What touches the ground under our training drone? This part. There is one on each end of two skids, so 600 a year.

The skid is an open-ended aluminium tube, 16 mm outside. From its end, 170 mm is free before a metal clamp begins. That clamp reaches 8 mm below the tube's axis and must stay off hard ground in normal use. In a hard landing each of these parts takes about 760 N. It should stay put through dragging and twisting, keep mud and water out of the tube, and last outdoors in sun and rain. Schools should be able to change it without tools.

A soft sleeve with one closed end does all of it. EPDM stands sun and rain, and compression moulding suits a thick rubber part at 600 a year: two mould halves and a core for the bore.

The outside is 26 mm, so the tube's axis rides 13 mm up and the clamp stays 5 mm clear. The bore is 15.4 mm and stretches over the 16 mm tube. That grip alone holds the sleeve, with no glue or clip, and it still pulls off by hand.

At 140 mm long it spreads the landing along the tube and leaves 33 mm free before the clamp. The closed end is 3 mm thick, covers the tube's sharp rim and keeps mud out. Its outer edge is rounded at 3 mm so that it slides over grass, and the open end has a 1 mm chamfer.

The model, in CadQuery:

```python
"""Skid sleeve, stood on its open end: z runs along the skid, with the closed end's outer face at z = 0 and the tube's end at z = -3."""

import cadquery as cq

LEG_D = 16
SHOE_D, SHOE_L, SHOE_END = 26, 140, 3
SHOE_BORE = LEG_D - 0.6  # stretched over the tube

sleeve = (
    cq.Workplane("XY")
    .circle(SHOE_D / 2)
    .extrude(-SHOE_L)
    .faces(">Z")
    .edges()
    .fillet(SHOE_END)
    .faces("<Z")
    .edges()
    .chamfer(1)
    .faces("<Z")
    .workplane()
    .hole(SHOE_BORE, SHOE_L - SHOE_END)
)

result = sleeve
```
